A coloured trim runs round a robot's hips and hides the 1 mm joint between its ABS skirt, which ends 838 mm above the floor, and its torso, which starts at 839 mm; this piece is the rear half. It lies on the skirt, whose half width falls from 136 mm at 805 mm height to 107 at 845, and whose depth behind the robot's axis falls from 131 to 103 mm, while the torso with its own trim is about 105 mm in half width there and reaches about 95 mm behind the axis. The front half meets it on the plane through the axis with its lower edge at about 814 mm, two 10 mm screw holes at 790 mm, 55 mm to either side, must stay open, and visitors' hands are the only load on the 300 made each year.

The piece is a strip that must follow a doubly curved skin closely and show clean edges. A mould gives both faces and the edges in one shot, where a formed strip would still need trimming all round. ABS matches the skirt, so the bond isn't strained when the two warm up.

The strip is 2 mm thick and follows the skin at a distance of 0.15 mm, which is the glue line. Its top edge stands at 843 mm at the sides, 5 mm above the skirt's edge, so it covers the joint when seen level and still clears the torso. From above, the strip alone would leave a slot beside the torso, about 4 mm wide at the sides and 11 mm in the middle, through which one looks into the robot and a coin can fall. So a lip, 2 mm thick like the strip, reaches inward from the top edge to 1.5 mm from the torso's trim: about 2 mm at the seams and 10 mm in the middle. In front the slot is 4 to 6 mm wide, and the designer of the front half is asked for the same lip. The torso's rear shell can't be drawn back past the lip, so for service the skirt's rear half comes off first and takes this piece along. The lower edge runs from about 815 mm at the seams to 807 mm in the middle, 10 mm or more above the screw holes.

The tool opens straight to the rear. Both edges have 1 degree of draft that way. The lip runs parallel to the top edge, so it needs no slide. The ABS is coloured all through.

The model, in build123d:

```python
"""Hip band rear."""

import math
from bisect import bisect
from functools import cache
from build123d import *

FRONT, REAR = -1, 1  # along y
TRIM_WALL = 2
DRAFT = math.tan(math.radians(1))  # the band's upper and lower edge
SEAM_DRAFT = math.tan(math.radians(3))  # shells at their seam
BOND = 0.15  # glue line
SKIRT = (
    (120, 258, 280, 280, 2.0),
    (250, 228, 249, 249, 2.0),
    (370, 196, 217, 217, 2.05),
    (490, 171, 189, 189, 2.1),
    (610, 158, 170, 170, 2.15),
    (715, 153, 157, 157, 2.15),
    (765, 149, 148, 148, 2.15),
    (805, 136, 131, 131, 2.15),
    (845, 107, 103, 103, 2.15),
)
TORSO = (
    (815, 102, 97, 93, 2.15),
    (880, 106, 101, 93, 2.15),
    (950, 122, 114, 97, 2.25),
    (1020, 150, 125, 102, 2.4),
    (1080, 177, 125, 104, 2.6),
    (1130, 185, 115, 101, 2.7),
    (1175, 179, 98, 93, 2.7),
    (1205, 150, 82, 84, 2.5),
    (1230, 108, 68, 76, 2.3),
    (1262, 40, 52, 64, 2.2),
)
HIP_EDGE = {  # x, z
    FRONT: ((160, 828), (130, 814), (85, 796), (40, 774), (0, 766)),
    REAR: ((160, 824), (130, 815), (85, 809), (40, 806), (0, 805)),
}
HIP_TOP_Z = 843
LIP_GAP = 1.5  # between the lip and the torso's trim


@cache
def curvatures(rows):
    """Second derivatives of the fair curves through a table of rows."""
    steps = [b[0] - a[0] for a, b in zip(rows, rows[1:])]
    bends = [[0.0] * len(rows[0]) for _ in rows]
    for _ in range(40):
        for k in range(1, len(rows) - 1):
            g, h = steps[k - 1], steps[k]
            bends[k] = [
                (6 * ((c - b) / h - (b - a) / g) - g * p - h * q) / (2 * (g + h))
                for a, b, c, p, q in zip(*rows[k - 1 : k + 2], bends[k - 1], bends[k + 1])
            ]
    return bends


def row_at(rows, z):
    k = min(max(bisect([row[0] for row in rows], z) - 1, 0), len(rows) - 2)
    step = rows[k + 1][0] - rows[k][0]
    t = (z - rows[k][0]) / step
    return [
        (1 - t) * a + t * b + step**2 / 6 * (((1 - t) ** 3 - (1 - t)) * p + (t**3 - t) * q)
        for a, b, p, q in zip(*rows[k : k + 2], *curvatures(rows)[k : k + 2])
    ][1:]


def skin_point(rows, z, turn, side):
    """A point of the skin; turn runs from 0 at the left seam to pi at the right one."""
    width, front, rear, fullness = row_at(rows, z)
    depth = front if side == FRONT else rear
    c, s = math.cos(turn), math.sin(turn)
    swell = 1 + (2 ** (0.5 - 1 / fullness) - 1) * (2 * c * s) ** 2 - SEAM_DRAFT * depth / width * s * c**8
    return Vector(width * swell * c, side * depth * swell * s, z)


def skin_normal(rows, z, turn, side):
    across = skin_point(rows, z, turn + 0.001, side) - skin_point(rows, z, turn - 0.001, side)
    upward = skin_point(rows, z + 0.1, turn, side) - skin_point(rows, z - 0.1, turn, side)
    return across.cross(upward).normalized() * side


def section_points(rows, z, side, inset, count=16):
    points = []
    for k in range(count + 1):
        turn = math.pi * k / count
        normal = skin_normal(rows, z, turn, side)
        way = Vector(normal.X, normal.Y if 0 < k < count else 0, 0)
        points.append(skin_point(rows, z, turn, side) - way * (inset / way.dot(normal)))
    return points


def section_wire(*halves):
    edges = [Edge.make_spline(points, parameters=list(range(len(points)))) for points in halves]
    return Wire(edges if len(edges) == 2 else [*edges, Edge.make_line(halves[0][-1], halves[0][0])])


@cache
def skin(rows, inset, z0, z1, *sides):
    """The body between two heights, inset from the skin: its front half, its rear half, or both."""
    count = max(8, round((z1 - z0) / (rows[-1][0] - rows[0][0]) * 32))
    heights = [z0 + (z1 - z0) * k / count for k in range(count + 1)]
    return Solid.make_loft([section_wire(*(section_points(rows, z, side, inset) for side in sides)) for z in heights])


def symmetric(half):
    """An outline's points from its left half, which ends on the middle."""
    return [*half, *((-x, *rest) for x, *rest in reversed(half) if round(x, 6))]


side = REAR

top = Plane((0, 0, HIP_TOP_Z), z_dir=(0, side * DRAFT, 1))

with BuildPart() as hollow:  # ends under the lip
    add(skin(SKIRT, -BOND, 754, HIP_TOP_Z + 2, side))
    split(bisect_by=top.offset(-TRIM_WALL), keep=Keep.BOTTOM)

with BuildPart() as band:
    add(skin(SKIRT, -BOND - TRIM_WALL, 755, HIP_TOP_Z + 1, side))
    add(hollow.part, mode=Mode.SUBTRACT)
    split(bisect_by=top, keep=Keep.BOTTOM)
    reach = -BOND - TRIM_WALL - LIP_GAP  # the torso wears a trim of the same thickness
    waist = Face(section_wire(*(section_points(TORSO, HIP_TOP_Z, half, reach) for half in (FRONT, REAR))))
    extrude(waist, 5, both=True, mode=Mode.SUBTRACT)  # leaves the lip
    with BuildSketch(Plane.XZ):
        with BuildLine():
            edge = Spline(symmetric(HIP_EDGE[side]))
            Polyline(edge @ 1, (-160, 740), (160, 740), edge @ 0)
        make_face()
    extrude(amount=200, dir=(0, side, DRAFT), both=True, mode=Mode.SUBTRACT)

result = band.part
```
